This hollow forearm joins a child's socket to a powered hand and carries the battery. Distances run back from the wrist face along the wrist axis. A wrist ring has a 30.3 mm tail from 8 to 20 mm. A battery frame, 71.5 × 26.8 mm with a 73.5 × 28.8 mm rim, sits in one side, centred at 88 mm and tilted 8°, with the underside of its rim 25.8 mm from the axis. The socket nests inside the elbow end, held by four M2.5 screws between 158 and 178 mm; an 11.7 mm peg on its closed end passes 105.5 mm, 10 mm off the axis toward the elbow crease and leaning 25°. Two electrode plugs, which pass an 8 mm hole, must get forward to the wrist. The hand may hold 1 kg, 90 mm ahead of the wrist. Sweat reaches the part, and 300 are needed a year, each to its own scan.

Every shell differs, and the peg needs a support deep inside a tube that narrows toward the wrist, where a solid mould core would be trapped. Powder-printed PA12 gives both without tooling, painted outside.

The wall is 2 mm. The four screws span only 20 mm, so the held kilogram, 256 mm ahead of their middle, would load them with a couple of 128 N. A 3 mm cross wall at 105.5 mm takes the peg in a 12 mm bore and cuts that to 2560 / 61 = 42 N. The bore leans with the peg, so the socket slides in along it. Two 8 mm holes beside it pass the plugs.

The skin rises to meet the battery frame, whose opening has 0.15 mm of play a side. The ring's seat is 30.5 mm, which leaves 0.1 mm a side for adhesive. A powder print can stray by 0.3 mm, more than the ring's 0.2 mm across, so seat and opening are dressed by hand until ring and frame slip in loosely, the ring with its 0.1 mm a side left for adhesive. The screw heads sit in 0.6 mm spot faces.

The part in CadQuery (millimetres):

```python
"""Forearm shell. The wrist face is at x = 0 and the elbow at negative x; z points toward the elbow crease, and the battery is on the -y side."""

import math
import cadquery as cq

SHELL_WALL = 2
COLLAR_L = 8
FOREARM = [(-205, 28, 10.5, 69), (-186, 29.6, 1, 60.5), (-168, 29.3, -7.3, 52), (-153, 29, -14.4, 44.6), (-135, 28, -18.5, 39), (-114, 26, -20, 32.5), (-90, 24.5, -23, 25.5),
           (-66, 24.5, -27, 23), (-48, 24.5, -27.5, 22), (-34, 22.8, -24.5, 21), (-24, 20.8, -20.8, 20.8), (-14, 18.8, -18.8, 18.8), (-COLLAR_L, 17.5, -17.5, 17.5)]
SHELL_TRIM = [(angle, x, 0, 0) for angle, x in ((0, -167), (25, -160), (50, -147), (70, -137), (90, -135), (108, -139), (124, -152), (139, -165), (153, -177), (175, -183), (205, -182), (240, -178.5),
                                                (275, -178), (310, -178), (335, -174))]
PAD_L = 14
SOCKET_SCREWS = [(-178, -1, 33), (-158, -1, 19), (-171, 1, 12), (-158, 1, 24)]  # x, side, z
SOCKET_SCREW_D = 2.5
SPOT_DEPTH = 0.6
SOCKET_WAY = (-1, 0, 0.475)
PEG_D = 12
PEG_Z = 10
CROSS_WALL_X, CROSS_WALL_T, LEAD_WAY_D, LEAD_WAYS = -105.5, 3, 8, [(-8, -7), (14, 12)]  # the electrodes' plugs pass through the lead ways
PEG = cq.Plane((CROSS_WALL_X, 0, PEG_Z), normal=SOCKET_WAY)
BAY_IN_ARM = cq.Location((-84.5, -17.6, 1.2)) * cq.Location((0, 0, 0), (0, 1, 0), 8) * cq.Location((0, 0, 0), (1, 0, 0), 90)
PACK_W = 24
PACK_R = 2.5
FRAME_BACK, FRAME_FRONT, FRAME_WALL, FRAME_H, FRAME_RIM, FRAME_PLAY = -37.8, 31.3, 1.2, 9.4, 1, 0.2
WRIST_D = 34
RING_TAIL = 30.3
RING_L = 20


def between(rows, x):
    """The values of a table at x, on curves that pass through its rows and never overshoot them."""
    x = min(max(x, rows[0][0]), rows[-1][0])
    k = min(sum(r[0] <= x for r in rows), len(rows) - 1) - 1
    step = rows[k + 1][0] - rows[k][0]
    t, values = (x - rows[k][0]) / step, []
    for i in range(1, len(rows[0])):
        rates = [(b[i] - a[i]) / (b[0] - a[0]) for a, b in zip(rows, rows[1:])]
        slopes = [rates[0], *(2 * p * q / (p + q) if p * q > 0 else 0 for p, q in zip(rates, rates[1:])), rates[-1]]
        values.append((1 + 2 * t) * (1 - t) ** 2 * rows[k][i] + t * (1 - t) ** 2 * step * slopes[k] + t * t * (3 - 2 * t) * rows[k + 1][i] + t * t * (t - 1) * step * slopes[k + 1])
    return values


def ramp(x, start, end):
    t = min(max((x - start) / (end - start), 0), 1)
    return t * t * (3 - 2 * t)


def curve(point, spans=4):
    """A spline through point(0) to point(1), tangent to that function at both ends."""
    ends = [(point(t + 1e-4) - point(t - 1e-4)) * (1 / (2e-4 * spans)) for t in (0, 1)]
    return cq.Edge.makeSpline([point(k / spans) for k in range(spans + 1)], tangents=ends, parameters=list(range(spans + 1)), scale=False)


def oval(centre, way, half_width, half_height, angle):
    across = (cq.Vector(0, 1, 0) - way * way.y).normalized()
    return centre + across * (half_width * math.cos(math.radians(angle))) + way.cross(across) * (half_height * math.sin(math.radians(angle)))


def on_outline(x, half, z0, z1, angle):
    return oval(cq.Vector(x, 0, (z0 + z1) / 2), cq.Vector(1, 0, 0), half, (z1 - z0) / 2, angle)


def limb_outline(x, half, z0, z1):
    return cq.Wire.assembleEdges([curve(lambda t: on_outline(x, half, z0, z1, a + 180 * t), 8) for a in (90, 270)])


def inset(rows, x, wall):
    """A row of the table at x, wall inside its sloping skin."""
    here, before, after = (between(rows, x + d) for d in (0, -2, 2))
    return [v + way * wall * math.hypot(1, (b - a) / 4) for v, a, b, way in zip(here, before, after, (-1, 1, -1))]


def forearm_form(wall=0.0):
    start, end = FOREARM[0][0] - wall, FOREARM[-1][0] + wall
    return cq.Solid.makeLoft([limb_outline(x, *inset(FOREARM, x, wall)) for x in (start + (end - start) * k / 26 for k in range(27))])


def lipped_wall(rows, trim, wall, reach, radius, steps):
    """A wall from the last of its rows back to its trim line, where it flares over reach and ends in a lip of that radius."""
    line, start = [(angle + turn, *values) for turn in (-360, 0, 360) for angle, *values in trim], rows[-1][0]
    sections = {}

    def skin(x, angle, depth=0.0):
        return on_outline(x, *inset(rows, x, depth), angle)

    def section(angle):
        """Points of the wall at one angle: up its outside, over the lip, and down its inside."""
        if angle in sections:
            return sections[angle]
        root, flare, pad = between(line, angle)
        along = skin(between(line, angle + 10)[0], angle + 10) - skin(between(line, angle - 10)[0], angle - 10)
        out = (skin(root - 1, angle) - skin(root + 1, angle)).cross(along).normalized()
        onward, under = along.cross(out).normalized(), root - out.x * (wall + pad)
        outside, inside = ([skin(x, angle, depth + more * ramp(x, end + PAD_L, end)) for x in (start + (end - start) * k / steps for k in range(steps + 1))]
                           for end, depth, more in ((root, 0, 0), (under, wall, pad)))
        tip = outside[-1] + onward * (reach + radius) + out * (flare - radius)
        middle = tip - onward * (tip - inside[-1]).dot(onward)
        lip = [outside[-1] + onward * (reach * k / 3) + out * (flare * ramp(k, 0, 3)) for k in (1, 2)]
        lip += [tip - onward * (radius * (1 - math.sin(a))) + out * (radius * math.cos(a)) for a in map(math.radians, (0, 30, 60))]
        lip += [middle + (tip - middle) * math.cos(a) + (inside[-1] - middle) * math.sin(a) for a in map(math.radians, range(0, 90, 15))]
        sections[angle] = [*outside, *lip, *inside[::-1]]
        return sections[angle]

    rings = [cq.Wire.assembleEdges([curve(lambda t: section((a + 180 * t) % 360)[k], 18) for a in (90, 270)]) for k in range(len(section(90)))]
    bands = [face for k in range(0, len(rings) - 1, 3) for face in cq.Solid.makeLoft(rings[k:k + 4]).Faces() if face.geomType() != "PLANE"]
    return cq.Solid.makeSolid(cq.Shell.makeShell([*bands, cq.Face.makeFromWires(rings[0], [rings[-1]])])).fix()


def screw_seat(x, side, z):
    """A plane on the shell's skin, sunk by the depth of the spot face, z outward."""
    def skin(x, z):
        half, z0, z1 = between(FOREARM, x)
        return cq.Vector(x, side * half * math.sqrt(1 - ((2 * z - z0 - z1) / (z1 - z0)) ** 2), z)
    normal = ((skin(x, z + 0.5) - skin(x, z - 0.5)).cross(skin(x + 0.5, z) - skin(x - 0.5, z)) * side).normalized()
    return cq.Plane(skin(x, z) - normal * SPOT_DEPTH, normal=normal)


def frame_outline(grow):
    """The inside of the battery frame, grown all round."""
    outline = cq.Sketch().rect(FRAME_FRONT - FRAME_BACK + 2 * grow, PACK_W + 2 * (FRAME_PLAY + grow)).vertices().fillet(PACK_R + grow)
    return outline.moved(cq.Location(((FRAME_BACK + FRAME_FRONT) / 2, 0, 0)))


def bay(z):
    """A workplane of the battery bay at height z."""
    return cq.Workplane(cq.Plane(BAY_IN_ARM * cq.Location((0, 0, z))))


seat, rim = FRAME_H - FRAME_WALL, FRAME_WALL + FRAME_RIM
half, z0, z1 = inset(FOREARM, CROSS_WALL_X, SHELL_WALL / 2)
pad = bay(0).placeSketch(*[frame_outline(rim + grow).moved(cq.Location((0, 0, z))) for z, grow in ((-5, 5), (2, 3.8), (seat, 0.5))]).loft()

shell = cq.Workplane(obj=lipped_wall(FOREARM, SHELL_TRIM, SHELL_WALL, SHELL_WALL / 2, SHELL_WALL / 2, 27))
shell = shell.union(pad.cut(cq.Workplane(obj=forearm_form(SHELL_WALL / 2))))  # the skin rises to the battery frame

# the cross wall, with the bore for the socket's peg
cross_wall = (
    cq.Workplane("YZ", origin=(CROSS_WALL_X - CROSS_WALL_T / 2, 0, 0))
    .moveTo(0, (z0 + z1) / 2)
    .ellipse(half, (z1 - z0) / 2)
    .pushPoints(LEAD_WAYS)
    .circle(LEAD_WAY_D / 2)
    .extrude(CROSS_WALL_T)
)
shell = shell.union(cross_wall).cut(cq.Workplane(PEG).cylinder(4 * CROSS_WALL_T, PEG_D / 2))

shell = shell.cut(bay(-3).placeSketch(frame_outline(FRAME_WALL + 0.15)).extrude(20))
shell = shell.cut(bay(seat).placeSketch(frame_outline(rim + 0.25)).extrude(8))

# seat of the wrist ring
ring_seat = cq.Solid.makeCone(between(FOREARM, -RING_L)[0] - 1, WRIST_D / 2 - 0.8, RING_L - COLLAR_L, cq.Vector(-RING_L, 0, 0), cq.Vector(1, 0, 0))
shell = shell.union(cq.Workplane(obj=ring_seat))
shell = shell.cut(cq.Workplane("YZ", origin=(-RING_L, 0, 0)).circle(RING_TAIL / 2 + 0.1).extrude(RING_L))

for screw in SOCKET_SCREWS:
    spot = screw_seat(*screw)
    shell = shell.cut(cq.Workplane(spot).circle(2.6).extrude(2))
    shell = shell.cut(cq.Workplane(spot).circle(SOCKET_SCREW_D / 2 + 0.2).extrude(-4))

result = shell
```
